- Blocks a robot joint's motor when power fails: it rises into the path of a steel star on the motor shaft.
- Datum: the floor of its guide, z = 0. The guide is a hardened bush, 5 mm bore and 8 mm long, its mouth chamfered 0.3 mm.
- The star turns between z = 8.5 and z = 10. The pin must cover that height when up, and lie below the bush's mouth after a 2.5 mm stroke down.
- A coil spring on the floor lifts it: 3 mm across, 8 mm long with the pin up, 2.2 mm when solid. It pushes with 0.23 N, and 0.4 N with the pin down.
- A 1.5 mm solenoid rod presses the top, 1.6 mm off the axis. Its plunger, 2.4 g with the rod, rides on the pin and stops it with its top at z = 10.
- Blow from the star: about 2.8 kN sideways, at mid-height of the star.
- Any attitude, dry, indoors.
- 18,000 a year.

Stroke and height settle the length. With its top at z = 10 when up, a 7 mm pin sits 0.5 mm off the floor when down, and its top is then 0.5 mm inside the bush. A solid pin would leave the spring only that 0.5 mm, less than its solid length. So the pin is a cup, bored 3.2 mm wide and 5 mm deep, with the spring inside.

It is 4.92 mm across, for 0.08 mm of play in the bush, and keeps 4.4 mm of guide between the chamfers when up.

The blow decides the material. Support starts at the bush's chamfer, where the pin is hollow: 2,800 N on 11 mm² is 255 MPa of shear, and a lever of 1.55 mm adds about 450 MPa of bending. Hence 42CrMo4, turned, drilled and hardened.

The pin weighs 0.7 g, and 3.1 g with the plunger. That is 0.03 N, so the spring lifts both in any attitude. The top stays flat, because the rod presses near its edge.

The model, in FreeCAD:

```python
"""Brake pin."""

import FreeCAD as App
import Part
from FreeCAD import Vector

PIN_D = 5
PIN_LENGTH = 7
PIN_BORE = 5
PIN_BORE_D = 3.2


def half_section(*corners):
    """The section of a round piece on XZ. A corner is (r, z)."""
    points = [Vector(r, 0, z) for r, z in corners]
    return Part.Face(Part.makePolygon(points + points[:1]))


def brake_pin_section():
    """A cup over its spring. It slides in a hardened bush in the housing, and stands 2 out of it into the star's path.
    Here z = 0 is the pin's open end, which is 3 above the guide's floor when the pin is up."""
    r = PIN_D / 2 - 0.04
    return half_section(
        (PIN_BORE_D / 2, 0),
        (r - 0.3, 0),
        (r, 0.3),
        (r, PIN_LENGTH - 0.2),
        (r - 0.2, PIN_LENGTH),
        (0, PIN_LENGTH),
        (0, PIN_BORE),
        (PIN_BORE_D / 2, PIN_BORE),
    )


section = brake_pin_section()

result = section.revolve(Vector(0, 0, 0), Vector(0, 0, 1), 360)
Part.show(result)
```
